- Last gear of a toy's drive. It turns the rear axle at up to 190 rpm.
- Driving gear: nylon, 18 teeth, module 0.5, 20 degrees, profile shifted out by 0.3 module, face 2.6 mm wide. Its axis is 11 mm ahead of the axle.
- Axle: knurled seat 2.2 mm in diameter and 5 mm long, ending at a 3.6 mm collar. On the way the gear must slide over a knurl of 2.06 mm.
- The driving gear's face is centred on the seat.
- A case wall stands 7.6 mm ahead of the axle's centre.
- Torque: 3.7 mN m from the motor, 5.5 mN m when it stalls, 30 mN m when a child pushes the toy.
- The child engages the teeth by sliding the axle forward.
- Light grease, some dust; 50,000 a year.

At module 0.5, axes 11 mm apart call for 44 teeth in all, so this gear has 26. They are shifted in by 0.3 module to match the mate, which makes the gear 13.7 mm across and leaves about 0.7 mm to the case wall.

A child's push puts 30 / 6.5 = 4.6 N on the teeth, light enough for plastic. Acetal runs well against the nylon mate and holds its size for the press fit. Injection moulding makes teeth, hub and bore in one shot, gated all round the bore so that the gear stays round.

The face is 3 mm wide and covers the mate's 2.6 mm with some error in position. The hub, 4.6 mm in diameter, fills the 5 mm seat and stops at the collar. The 2.14 mm bore is 0.06 mm tight on the seat and still passes the 2.06 mm knurl. A 0.3 mm lead-in starts it.

The part in CadQuery (millimetres):

```python
"""Axle gear. The axle lies along z; the end at z = 0, which has the lead-in, goes on first and stops at the collar."""

from math import acos, cos, pi, radians, sin, tan
import cadquery as cq

CRUSH = 0.06  # interference of the bore on the knurled seat, across both sides
LEAD = 0.3  # lead-in chamfer
GEAR_SEAT_D = 2.2
MODULE, PRESSURE_ANGLE, SHIFT, DEDENDUM, BACKLASH = 0.5, 20, 0.3, 1.4, 0.15
AXLE_TEETH = 26
GEAR_HUB_L = 5
AXLE_HUB_D = 4.6
AXLE_GEAR_W = 3


def involute(angle):
    return tan(angle) - angle


def spur(teeth, z):
    """The outline of an involute gear at height z, with a tooth on +x. Small gears are shifted out, their mates in."""
    shift = SHIFT if teeth < 20 else -SHIFT
    pitch, pressure = MODULE * teeth / 2, radians(PRESSURE_ANGLE)
    base, root = pitch * cos(pressure), pitch - MODULE * (DEDENDUM - shift)
    tip = pitch + MODULE * (1 + shift - 0.1 * (shift > 0))
    half = (pi / 2 + 2 * shift * tan(pressure)) / teeth - BACKLASH / (4 * pitch) + involute(pressure)
    start = max(base, root)
    mid = (start + tip) / 2

    def flank(r, way, k):
        turn = 2 * pi * k / teeth + way * (half - involute(acos(base / max(r, base))))
        return r * cos(turn), r * sin(turn)

    outline = cq.Workplane("XY", origin=(0, 0, z)).moveTo(*flank(root, -1, 0))
    for k in range(teeth):
        if k > 0:
            outline = outline.lineTo(*flank(root, -1, k))
        if root < base:
            outline = outline.lineTo(*flank(start, -1, k))
        outline = (
            outline.threePointArc(flank(mid, -1, k), flank(tip, -1, k))
            .lineTo(*flank(tip, 1, k))
            .threePointArc(flank(mid, 1, k), flank(start, 1, k))
        )
        if root < base:
            outline = outline.lineTo(*flank(root, 1, k))
    return outline.close()


teeth = AXLE_TEETH
width = AXLE_GEAR_W
middle = GEAR_HUB_L / 2
hub_d = AXLE_HUB_D
bore_d = GEAR_SEAT_D - CRUSH

result = (
    cq.Workplane("XY")
    .circle(hub_d / 2)
    .extrude(GEAR_HUB_L)
    .union(spur(teeth, middle - width / 2).extrude(width))
    .faces(">Z")
    .workplane()
    .hole(bore_d)
    .faces("<Z")
    .edges(cq.selectors.RadiusNthSelector(0))
    .chamfer(LEAD)
)
```
